The lid of our small fighting robot is drawn down onto the floor by screws from below. This post hangs from the lid near its rear and takes one of those screws through a separate block.

From the front wall's face (y) and the axle's height: the floor's top is at -24, and the 3 mm lid at 24 to 27. The lid has glue slots 3.2 wide, one 10.2 long at y 90.5 and one from y 105.4 to 113. The rear wall's inner face is at y 110 and its top at 24. A fixed panel in the same plane ends at y 85. The block stands on the floor, and its 5 x 4 lug is glued through the post at y 92.5, height -17.

People will set the lid down tilted, so the post mustn't jam. An opponent on top may put 4.5 N on one post. 240 a year.

Everything the post meets lies in one plane, so it is a single laser cut in 3 mm MDF.

The body is 14 mm wide at the lid and tapers by 1.5 mm on each side to 11 mm at the foot. With chamfered corners, the foot passes the panel at y 85 even when the lid comes down tilted. At the top 0.5 mm is left between them.

One 10 mm finger is glued into the lid at y 90.5. An arm 8 mm deep runs back from the post to a second tab in the rear slot, so the post is held at two places and can't swing lengthwise. The arm stops 0.4 mm short of the rear wall.

The load is small: 4.5 N on the 18 mm² beside the lug's window is 0.25 MPa. That allows a 24 x 4 mm slot up the middle, to save weight. The lug's window has 0.2 mm of play for glue.

The model, in CadQuery:

```python
"""Rear post, laid flat: x is the brief's y, from the front wall's face, and y is the height from the axle."""

import cadquery as cq

T = 3  # MDF
PLAY = 0.2  # of a glued tab in its notch
SLIDE = 0.4  # of a tab that is lifted out by hand
FINGER = 10
BLOCK_H = 9
BLOCK_LUG = (5, 4)  # wide and high, glued through the panel
LENGTH = 113
HEIGHT = 54
INSIDE = HEIGHT - 2 * T
RAIL_TABS = [10.5 + 2 * FINGER * k for k in range(5)]
RAIL_LAST_TAB = 7.5
POST_Y = RAIL_TABS[::4]
POST_W, POST_ARM_H = 14, 8
POST_SLOT, POST_SLOT_UP = (24, 4), 3  # for lightness
POST_TAPER = 1.5  # on each side of the foot, so that a tilted lid doesn't wedge
REAR_FOOT_Y = POST_Y[1] + (POST_W - FINGER) / 2
LEAD_IN = 0.6


def lug_window(y, foot=-INSIDE / 2):
    """For the lug of a screw block that stands level with the panel's foot."""
    return (
        cq.Workplane("XY")
        .moveTo(y, foot + BLOCK_H - BLOCK_LUG[1] / 2)
        .rect(BLOCK_LUG[0] + PLAY, BLOCK_LUG[1] + PLAY)
        .extrude(T)
    )


def post(finger_y, foot_y):
    """It hangs from the top plate by a glued finger, and the block at its tapered foot is screwed down onto the floor."""
    top, foot = POST_W / 2, POST_W / 2 - POST_TAPER
    finger = (
        cq.Workplane("XY")
        .moveTo(finger_y, INSIDE / 2 + T / 2)
        .rect(FINGER, T)
        .extrude(T)
    )
    slot = (
        cq.Workplane("XY")
        .moveTo(foot_y, POST_SLOT_UP)
        .slot2D(*POST_SLOT, angle=90)
        .extrude(T)
    )
    return (
        cq.Workplane("XY")
        .polyline([
            (foot_y - foot, -INSIDE / 2),
            (foot_y + foot, -INSIDE / 2),
            (foot_y + top, INSIDE / 2),
            (foot_y - top, INSIDE / 2),
        ])
        .close()
        .extrude(T)
        .union(finger)
        .edges("|Z and (<Y or >Y)")
        .chamfer(LEAD_IN)
        .cut(lug_window(foot_y))
        .cut(slot)
    )


arm = (
    cq.Workplane("XY")
    .moveTo(POST_Y[1], INSIDE / 2 - POST_ARM_H)
    .rect(LENGTH - T - SLIDE - POST_Y[1], POST_ARM_H, centered=False)
    .extrude(T)
)
last_tab = (
    cq.Workplane("XY")
    .moveTo(LENGTH - RAIL_LAST_TAB, INSIDE / 2)
    .rect(RAIL_LAST_TAB, T, centered=False)
    .extrude(T)
)
rear_post = post(POST_Y[1], REAR_FOOT_Y).union(arm).union(last_tab)

result = rear_post
```
